Air valves of this kind switch by sliding a spool in a 10 mm bore. From the body's middle, the bore has a supply chamber out to 2.2 mm each way, outlets from 5.5 to 10.5 mm and exhausts from 13.8 to 17.4 mm. The spool's ends stop 26 mm from the middle on either side, and its travel is 4.5 mm; in each position supply must reach one outlet while the other vents. The seals are oval rings, 5.6 mm inside and 1.5 mm wide, that work at 10.2 mm outside before the bore squeezes them. A piston pushes one end with up to 182 N. At the other end, a spring 4 mm across needs 18.5 mm of length, 8.5 mm of it outside the spool at rest, and that end must always receive supply air at 2 to 8 bar.

The stops fix the length: 52 − 4.5 = 47.5 mm. The spool is turned from 6061-T6, ground to 9.9 mm and hard anodised for sliding.

Seals at ±1.75 and ±14.25 mm from its middle move 2.25 mm each way. In one of the two positions, each lands within 0.15 mm of the middle of a wall between chambers. Two more at ±21.75 mm close the ends. Their grooves are 1.6 mm wide with a 6 mm root, which stretches the rings by 7% and holds them close against the flow. Between the working seals the body is necked to 6 mm, for 50 mm² of air passage in the bore.

A 1 mm hole at the middle takes supply air into a 3 mm bore, which leads to the spring end. There a 4.3 mm pocket, 10 mm deep, holds the spring. The thinnest section, around that pocket, has 13.7 mm²: 182 N gives 13 MPa.

The part in OpenSCAD (millimetres):

```openscad
// Spool.

$fn = 96;
eps = 0.01;

SPOOL = 9.9;
SPOOL_ROOT = 6;
SPOOL_GROOVE = 1.6;
SPOOL_END = 23.75;
COLLAR = 1.6;
SPOOL_RINGS = [-21.75, -14.25, -1.75, 1.75, 14.25, 21.75];
SPOOL_NECKS = [for (i = [1, 3]) [SPOOL_RINGS[i] + COLLAR, SPOOL_RINGS[i + 1] - COLLAR]];
SPRING_POCKET = 10;
SPOOL_GROOVES = concat(
    [for (z = SPOOL_RINGS) [z - SPOOL_GROOVE / 2, z + SPOOL_GROOVE / 2]],
    SPOOL_NECKS
);

// A groove around the spool, from z0 to z1, down to the root diameter.
module groove(root, z0, z1) {
    translate([0, 0, z0])
        difference() {
            cylinder(d = SPOOL + 1, h = z1 - z0);
            translate([0, 0, -eps])
                cylinder(d = root, h = z1 - z0 + 2 * eps);
        }
}

// A hole down from the origin: size and depth at full diameter, then the drill's point.
module drill(d, depth, point = 140) {
    tip = depth + d / 2 * tan(90 - point / 2);
    rotate_extrude()
        polygon([[0, -tip], [d / 2, -depth], [d / 2, eps], [0, eps]]);
}

difference() {
    cylinder(d = SPOOL, h = 2 * SPOOL_END, center = true);

    for (g = SPOOL_GROOVES)
        groove(SPOOL_ROOT, g[0], g[1]);

    // supply air reaches the spring end and returns the spool; the larger pilot piston overcomes it
    // spring pocket
    translate([0, 0, SPOOL_END])
        drill(4.3, SPRING_POCKET, point = 180);
    // return air way
    translate([0, 0, SPOOL_END])
        drill(3, SPOOL_END + 0.8);
    // return air tap
    translate([SPOOL / 2, 0, 0])
        rotate([0, 90, 0])
            drill(1, SPOOL / 2, point = 118);
}
```
